On a steam walker's crank, an M2.5 screw stands out from a disc and carries two leg links. Something has to fill the space at its root.
- Datum: the disc's outer face. The piece fills the 2.5 mm from there to the end of a Ø5.5 spacer.
- The screw's axis is 7 mm from the disc's centre. The disc is Ø18, with a 0.3 mm chamfer at its rim.
- The screw clamps with about 400 N.
- The links pull sideways with up to 6 N, 9.8 mm from the disc.
- 800 a year; oil and condensate.

The disc's rim settles the diameter. Its flat face ends 8.7 mm from the centre, only 1.7 mm beyond the screw's axis. A collar as wide as the Ø5.5 spacer would hang over the edge and seat unevenly. At Ø3.6 it overhangs the flat by just 0.1 mm.

The collar is turned from 4 mm brass bar, bored Ø2.6 to clear the screw and parted off 2.5 mm long. Its ends are left without chamfers, since the wall is only 0.5 mm and all of it is needed.

The section is 4.9 mm², so 400 N gives 82 MPa, which brass bar bears. The side load makes 6 × 9.8 = 59 N·mm. A ring of this size stays shut under that with about 86 N of clamping, so the joint has more than four times what it needs.

The part in OpenSCAD (millimetres):

```openscad
// Crank collar.

$fn = 96;

CLEAR_M25 = 2.6;
COLLAR_D = 3.6;
COLLAR_L = 2.5;  // carries the crank screw's clamping force

eps = 0.01;

module tube(diameter, bore, length) {
    difference() {
        cylinder(d = diameter, h = length);
        translate([0, 0, -eps])
            cylinder(d = bore, h = length + 2 * eps);
    }
}

tube(COLLAR_D, CLEAR_M25, COLLAR_L);
```
